A store robot's camera mast stands on the lower frame and passes the edge of an upper deck. This part ties the two together there, so that the mast does not sway.

- Deck: 3 mm sheet with two M5 threads, 80 mm apart, 25 mm from the plane of the mast's fixing points. Its edge stops 1 mm short of that plane.
- Mast: a tube with a flat face 112 mm wide, square to the deck. It has two M5 threads, also 80 mm apart, 25 mm above the deck's top. Their heads stand 1 mm proud and form the fixing plane.
- Free room on the deck: 50 mm from that plane.
- Load: 50 N at the mast's top works out as at most 300 N here, toward or away from the deck.
- Yearly need: 150.

Two faces at a right angle, each with two threads 25 mm from the corner, call for a length of angle. I use 40 x 40 x 5 mm in 6063-T6, sawn to 110 mm and drilled with four 5.5 mm holes. A folded sheet would do the same job, but the extruded corner is solid and needs no bend.

The load pulls the upright leg 25 mm above the deck, so the corner sees 300 x 25 = 7,500 N mm. A section 110 mm long and 5 mm thick has a modulus of 458 mm³, which gives 16 MPa, a small part of what the alloy bears. The leg itself bends about 0.02 mm, so the thin deck gives way before the brace does.

The length leaves 15 mm beyond each hole's centre and stays on the mast's flat. The 40 mm leg fits the room on the deck.

The part in CadQuery (millimetres):

```python
"""Tower brace."""

import cadquery as cq

BRACE, BRACE_T, BRACE_L, BRACE_HOLES = 40, 5, 110, (25, 80)
SIDES = (1, -1)

out, apart = BRACE_HOLES
brace = (
    cq.Workplane("XZ")
    .polyline([(0, 0), (BRACE, 0), (BRACE, BRACE_T), (BRACE_T, BRACE_T), (BRACE_T, BRACE), (0, BRACE)])
    .close()
    .extrude(BRACE_L / 2, both=True)
)
foot_holes = (
    cq.Workplane("XY")
    .pushPoints([(out, i * apart / 2) for i in SIDES])
    .circle(5.5 / 2)
    .extrude(BRACE_T)
)
wall_holes = (
    cq.Workplane("YZ")
    .pushPoints([(i * apart / 2, out) for i in SIDES])
    .circle(5.5 / 2)
    .extrude(BRACE_T)
)

result = brace.cut(foot_holes).cut(wall_holes)
```
